In a small tracked robot, each drive servo hangs on a 1.6 mm side wall. Its ears lie against the wall's inner face, and this part holds them there. Two are needed a year.

Datum: the wall's inner face, midway between the servo screws, in mm.
- Servo body 22.5 long and 12.2 high, centred on the datum. Ears 2.5 thick, 32.4 over their ends.
- Screw holes at 14 to each side. Tapping screws, 2 × 9.5, come from outside through wall and ears.
- The wall has two 2.2 holes, 14 to each side and 8.6 up, for locating this part.
- This part goes in first. The servo then slides up past it from below, so the ears need play until the screws are tightened.
- Deck 11.4 above; front plate 19.3 ahead.
- Track pull: 10 N fore and aft, 11.6 outside the datum face.
- Ear thickness varies slightly.

The track's pull tips the servo with 10 × 11.6 = 116 N·mm. Over the 28 mm between screws that is about 4 N, so the fit of the ears matters more than strength. Sintered PA12 suits two pieces with pegs and steps, and tapping screws form their own threads in it.

The shape is a yoke, open below, with 0.3 mm round the servo's body. Its legs press on the ears. They are 6.5 mm deep and have 1.5 mm pilot holes, and the screws reach 5.4 mm into them.

Two 2 mm pegs slide in the wall's holes. With the clamp held 0.5 mm back, the pegs still sit 1.1 mm deep in the wall and the ears pass freely. The screws then draw the clamp home. Its upper pads stop 0.4 mm short of the wall, so only the legs seat and a thin ear is still gripped. A 1 mm chamfer on the legs' lower edge leads the ears in.

The model, in CadQuery:

```python
"""Servo clamp. A yoke that slides on two pegs in the side wall; the servo's ears go in between its legs and the wall, and the servo screws hold it. Origin on the wall, midway between the screws"""

import cadquery as cq

LEAD_IN = 0.3
SERVO_L = 22.5
SERVO_W = 12.2
EAR_T = 2.5
EAR_HOLES = 28
CLAMP_L, CLAMP_T, CLAMP_LEG, CLAMP_BAR, CLAMP_PAD, CLAMP_CORNER = 33, 6.5, 4, 2.5, 4.4, 1
CLAMP_GAP = SERVO_W / 2 + 0.3
CLAMP_PEG_D, CLAMP_PEG_Y, CLAMP_PILOT = 2, CLAMP_GAP + CLAMP_PAD / 2, 1.5
CLAMP_RELIEF = 0.4  # the pads stand this far off the wall, so that only the legs seat, on the ears
LAMINATE = 1.6
PANEL_PLAY = 0.3

yoke = (
    cq.Workplane("XY", origin=(0, -CLAMP_LEG, -EAR_T - CLAMP_T))
    .box(CLAMP_L, CLAMP_LEG + CLAMP_GAP + CLAMP_BAR, CLAMP_T, centered=(True, False, False))
    .cut(cq.Workplane("XY").box(SERVO_L + 2 * PANEL_PLAY, 2 * CLAMP_GAP, 4 * CLAMP_T))
    .edges("|Z").edges("<Y").chamfer(CLAMP_CORNER)
)
bevel = (
    cq.Workplane("YZ")
    .polyline([(-CLAMP_LEG, -EAR_T), (-CLAMP_LEG, -EAR_T - CLAMP_CORNER), (CLAMP_CORNER - CLAMP_LEG, -EAR_T)])
    .close()
    .extrude(CLAMP_L / 2, both=True)
)
pads = (
    cq.Workplane("XY", origin=(0, CLAMP_PEG_Y, -CLAMP_RELIEF))
    .rarray(EAR_HOLES, 1, 2, 1)
    .rect(CLAMP_L - EAR_HOLES, CLAMP_PAD)
    .extrude(-(EAR_T + 1 - CLAMP_RELIEF))
)
pegs = (
    cq.Workplane("XY", origin=(0, CLAMP_PEG_Y, -CLAMP_RELIEF))
    .rarray(EAR_HOLES, 1, 2, 1)
    .circle(CLAMP_PEG_D / 2)
    .extrude(LAMINATE + CLAMP_RELIEF)
)
clamp = (
    yoke.cut(bevel)
    .union(pads)
    .union(pegs)
    .faces(">Z").edges().chamfer(LEAD_IN)
    .copyWorkplane(cq.Workplane("XY", origin=(0, 0, -EAR_T)))
    .rarray(EAR_HOLES, 1, 2, 1)
    .cskHole(CLAMP_PILOT, CLAMP_PILOT + 2 * LEAD_IN, 90)
)

result = clamp
```
